At the rear end of a motor shaft a disc magnet, 10 mm across and 2.5 thick, turns in front of an angle sensor. Design the piece that carries it. Measured from the shaft's last shoulder, which is 20 mm across: a stub of 9.98 mm diameter stands 4 mm out and has an M3 thread 7.5 deep. The magnet's outer face belongs at 11.5 mm, and the sensor's board begins at 13.7. The magnet is magnetised across its diameter, and steel close to it would weaken the field. A fixed ring with a 36 mm bore surrounds the space. Speed is up to 3,000 rpm both ways, and it gets hot, near 100 °C. 20,000 a year.

The piece must not carry the magnet's field, and it has to run true, so it is turned from brass C360, which cuts quickly and is not magnetic.

One end has a bore with 0.04 mm of play on the stub; the other has a pocket 10.06 wide and 2.5 deep for the magnet, which is glued in flush. At 11.5 mm long, the holder keeps the magnet's back 5 mm from the stub's steel.

Between them is a 1.6 mm web. An M3 × 8 screw clamps it to the stub and reaches 6.2 mm into it. The screw's head sits in a 6 mm counterbore, 0.2 mm under the magnet, so it needs no length of its own; it should be stainless for the field's sake. The outside is 16 mm, which leaves 3 mm of brass round the magnet and 10 mm to the fixed ring.

The part in OpenSCAD (millimetres):

```openscad
// Magnet holder.

$fn = 96;

eps = 0.01;

lead_in = 0.5;
m3_hole = 3.4;
m3_counterbore = 6;
stub_d = 10;
stub_l = 4;
holder_d = 16;
holder_web = 5.8;
holder_l = 11.5;
disc_d = 10;
disc_t = 2.5;

stub_bore_d = stub_d + 0.02;
disc_bore_d = disc_d + 0.06;
bore_lead_in = 0.3;

module holder_body() {
    cylinder(h = lead_in, d1 = holder_d - 2 * lead_in, d2 = holder_d);
    translate([0, 0, lead_in])
        cylinder(h = holder_l - 2 * lead_in, d = holder_d);
    translate([0, 0, holder_l - lead_in])
        cylinder(h = lead_in, d1 = holder_d, d2 = holder_d - 2 * lead_in);
}

module holder_bore() {
    // Stub
    translate([0, 0, -eps])
        cylinder(h = stub_l + 0.2 + eps, d = stub_bore_d);
    translate([0, 0, -eps])
        cylinder(h = bore_lead_in + eps,
                 d1 = stub_bore_d + 2 * (bore_lead_in + eps), d2 = stub_bore_d);

    // M3 screw
    translate([0, 0, stub_l])
        cylinder(h = holder_l - stub_l, d = m3_hole);
    translate([0, 0, holder_web])
        cylinder(h = holder_l - holder_web, d = m3_counterbore);

    // Disc magnet
    translate([0, 0, holder_l - disc_t])
        cylinder(h = disc_t + eps, d = disc_bore_d);
    translate([0, 0, holder_l - bore_lead_in])
        cylinder(h = bore_lead_in + eps,
                 d1 = disc_bore_d, d2 = disc_bore_d + 2 * (bore_lead_in + eps));
}

difference() {
    holder_body();
    holder_bore();
}
```
